Eight spring contacts of a shielded RJ45 jack need a holder that positions them and keeps them off the metal housing. Datum: centre of the jack's front, x rearward, z up.

- Contacts: pressed in from the front. Shanks 0.45 x 0.4 mm, at y ±0.51, ±1.53, ±2.55 and ±3.57, alternating between z 5.05 and 5.95; they seat at x 10.2. Loops start near x 2.2 and fill y ±3.9. Free tips, 0.45 mm wide, press down at x 9.7 to 10.2, z 0.6, and a plug lifts them.
- Port: its roof is at z 2.7. Face guides stand outside y ±4.9, and the face's lintel, in front of the loops, ends at x 2.
- Circuit board: front at x 12.2, 9.8 x 13.9 mm. Eight pins of the wire contacts come through it to x 11.6, at y ±3.7, z ±2.2 and ±3.8. Contacts are soldered to it after fitting; leave 0.4 mm or more in front of the joints.
- Housing: bore 12 x 14.1 mm at x 11. Behind that it is only 10 mm wide above z 5.1 and below z -5.1, and the holder goes in from behind.
- Shield spring: earthed steel, crosses the bore at x 10.75 to 10.9, z -2.85 to -0.35.
- 1,000 V DC, V-0, 500,000 a year.

Soldering heat reaches this part through the contacts, so I choose V-0 PBT with 30% glass rather than polycarbonate. It is injection-moulded in a two-part mould that parts at x 10.9.

Each shank has a hole 0.02 mm undersize for a press fit, with a funnel 0.3 mm long to lead it in. The head around the holes stops 0.5 mm short of the board, clear of the joints. A narrower foot below them reaches the board and sets the distance.

A shroud covers the contacts' upper legs, and cheeks run forward to x 2.1 beside the loops, so plastic lies between them and the housing's sides. The cheeks' undersides, near z 2.7, also roof the port between the contacts and the face guides.

The free tips sit in a comb with slots 0.6 mm wide. That leaves 0.075 mm on each side of a tip and ribs of 0.42 mm between neighbours. The slots' sill at z 0.6 carries the tips, which press down on it until a plug lifts them.

CAD program (FreeCAD, mm):

```python
"""Contact carrier."""

from math import radians, tan

import FreeCAD as App
import Part
from FreeCAD import Vector

PORT_H = 6.8
PITCH = 1.02
PORT_Z = -4.1
DRAFT = 0.5
LINTEL_X = 2
BOARD_X = 12.2
CORE_Y = 4.9
CORE_Z = 6.95
CONTACT_T = 0.4
CONTACT_W = 0.45
CONTACT_SLOPE = 17
HIGH_Z, LOW_Z, TIP_X = 5.95, 5.05, 10.2
POINT = 0.3
TOUCH_X, TOUCH_Z = 7.7, 1.55  # a plug's blade lifts the contact 0.55 here
COMB_X, COMB_Z, HEAD_X, BACK_X, STAND_OFF = 9.7, -0.2, 10.2, 10.9, 0.5
SHROUD_X = 3.6
SHROUD_Y = 4.05
TAIL_ORDER = (1, 3, 2, 5, 4, 7, 6, 8)  # 2 and 3, 4 and 5, 6 and 7 cross behind their loops, against the plug's crosstalk
TAILS = {pin: ((3.5 - place) * PITCH, HIGH_Z if place % 2 else LOW_Z) for place, pin in enumerate(TAIL_ORDER)}
GRIP = 0.02


def lean(depth, draft):
    return depth * tan(radians(draft))


def along(x0, x1, y0, y1, z0, z1, draft=0):
    """Extrudes a rectangle from x0 to x1, narrowing by the draft, on both sides; from y0 = 0 it is one, about the middle."""
    a, b = (y0, y1) if y0 else (-y1, y1)
    d = lean(abs(x1 - x0), draft)
    d0, d1 = (0, d) if x0 < x1 else (d, 0)
    # a wedge narrows along its y; the turn takes its x, y, z to z, x, y
    body = Part.makeWedge(
        z0 + d0, min(x0, x1), a + d0, a + d1, z0 + d1,
        z1 - d0, max(x0, x1), b - d0, b - d1, z1 - d1,
    )
    body.rotate(Vector(0, 0, 0), Vector(1, 1, 1), -120)
    if y0 > 0:
        body = body.fuse(along(x0, x1, -y1, -y0, z0, z1, draft))
    return body


def rectangle(x, y, z, width, height):
    dy, dz = width / 2, height / 2
    corners = [(-dy, -dz), (dy, -dz), (dy, dz), (-dy, dz), (-dy, -dz)]
    return Part.makePolygon([Vector(x, y + v, z + w) for v, w in corners])


# holds the plug contacts, combs their tips and roofs the port; its head stands off the solder joints
roof, shelf = PORT_Z + PORT_H, LOW_Z - 0.45
sill = TOUCH_Z + lean(TOUCH_X - TIP_X, CONTACT_SLOPE) - CONTACT_T / 2 + 0.02  # the contacts' tips press on it
carrier = (
    along(BACK_X, BOARD_X, 0, 3, -CORE_Z, shelf - 0.5)
    .fuse(along(HEAD_X, BOARD_X - STAND_OFF, 0, CORE_Y, shelf - 0.5, CORE_Z))
    # a shroud round the contacts' upper legs, with a cheek on each side of their loops
    .fuse(along(BACK_X, SHROUD_X, 0, CORE_Y, shelf - 0.9, CORE_Z, DRAFT))
    .fuse(along(BACK_X, LINTEL_X + 0.1, SHROUD_Y, CORE_Y, roof, CORE_Z, DRAFT))
    .cut(along(HEAD_X, SHROUD_X, 0, SHROUD_Y, shelf, HIGH_Z + 0.25, -DRAFT))
    # comb, and a hole with a funnel for each tail
    .fuse(along(BACK_X, COMB_X, 0, CORE_Y, COMB_Z, shelf))
    .removeSplitter()
)
w, t = CONTACT_W - GRIP, CONTACT_T - GRIP
for y, z in TAILS.values():
    slot_w = CONTACT_W + 0.15
    slot = Part.makeBox(BACK_X - COMB_X, slot_w, roof - sill, Vector(COMB_X, y - slot_w / 2, sill))
    hole = Part.makeLoft(
        [
            rectangle(HEAD_X, y, z, w + 0.2, t + 0.2),
            rectangle(HEAD_X + POINT, y, z, w, t),
            rectangle(BOARD_X, y, z, w, t),
        ],
        True,
        True,
    )
    carrier = carrier.cut(slot).cut(hole)

result = carrier.removeSplitter()
Part.show(result)
```
